- Clamps a micro servo by its two ears against a mounting plate, in a classroom robot.
- Datum: middle of the servo case.
- Case 22.8 × 12.2 mm; ears 32.3 mm over both ends and 2.5 mm thick.
- The lead, 3.3 mm wide, leaves one short end of the case, and the piece must go on over it.
- M3 screws pass 9.4 mm either side of the datum, beside the middle of the case's long sides.
- Tightest place: a 50 × 34 mm opening, where the nearer end is 19.7 mm from the datum and the sides are 17 mm away.
- Load: enough clamp to keep the ears seated; the plate's window takes the servo's 0.18 N m.
- Indoors, dry. 4,000 a year.

A servo's ears lie at its ends, but the screws pass its long sides, so the piece must be a ring that carries the clamp from one to the other. I laser-cut it from 3 mm plywood, 38 × 25 mm with round ends. That leaves 0.7 mm at the tight end of the opening.

The window is 23.2 × 12.5 mm, which slips over the case and leaves about 4.5 mm of each ear covered. A notch 1.6 mm deep and 5 mm wide lets the lead through.

The weak section is beside a screw, where 3.05 mm of wood remains in a 6.25 mm strip. At 20 MPa it bears about 90 N mm, which is a pull of some 13 N on each screw. The screws are therefore drawn up only until the ears sit fast.

The model, in FreeCAD:

```python
"""Collar."""

import FreeCAD as App
import Part
from FreeCAD import Vector

T = 3  # sanded laser plywood, bought to 2.85-3.05
CLEAR = 3.2
SERVO_L = 22.8
SERVO_W = 12.2
WINDOW = (SERVO_L + 0.4, SERVO_W + 0.3)
COLLAR, COLLAR_SCREW, LEAD_NOTCH = (38, 25), 9.4, (1.6, 5)  # a collar bears on the ears alone, so its screws clamp them


def holes(points, d):
    return [Part.makeCylinder(d / 2, T, Vector(x, y, 0)) for x, y in points]


def slot(length, width):
    r = width / 2
    x = length / 2 - r
    edges = [
        Part.LineSegment(Vector(-x, -r, 0), Vector(x, -r, 0)).toShape(),
        Part.Arc(Vector(x, -r, 0), Vector(x + r, 0, 0), Vector(x, r, 0)).toShape(),
        Part.LineSegment(Vector(x, r, 0), Vector(-x, r, 0)).toShape(),
        Part.Arc(Vector(-x, r, 0), Vector(-x - r, 0, 0), Vector(-x, -r, 0)).toShape(),
    ]
    return Part.Face(Part.Wire(edges)).extrude(Vector(0, 0, T))


window = Part.makeBox(WINDOW[0], WINDOW[1], T, Vector(-WINDOW[0] / 2, -WINDOW[1] / 2, 0))
notch = Part.makeBox(
    2 * LEAD_NOTCH[0], LEAD_NOTCH[1], T, Vector(WINDOW[0] / 2 - LEAD_NOTCH[0], -LEAD_NOTCH[1] / 2, 0)
)

collar = slot(*COLLAR).cut(window).cut(notch)
for hole in holes([(0, -COLLAR_SCREW), (0, COLLAR_SCREW)], CLEAR):
    collar = collar.cut(hole)

result = collar.removeSplitter()
Part.show(result)
```
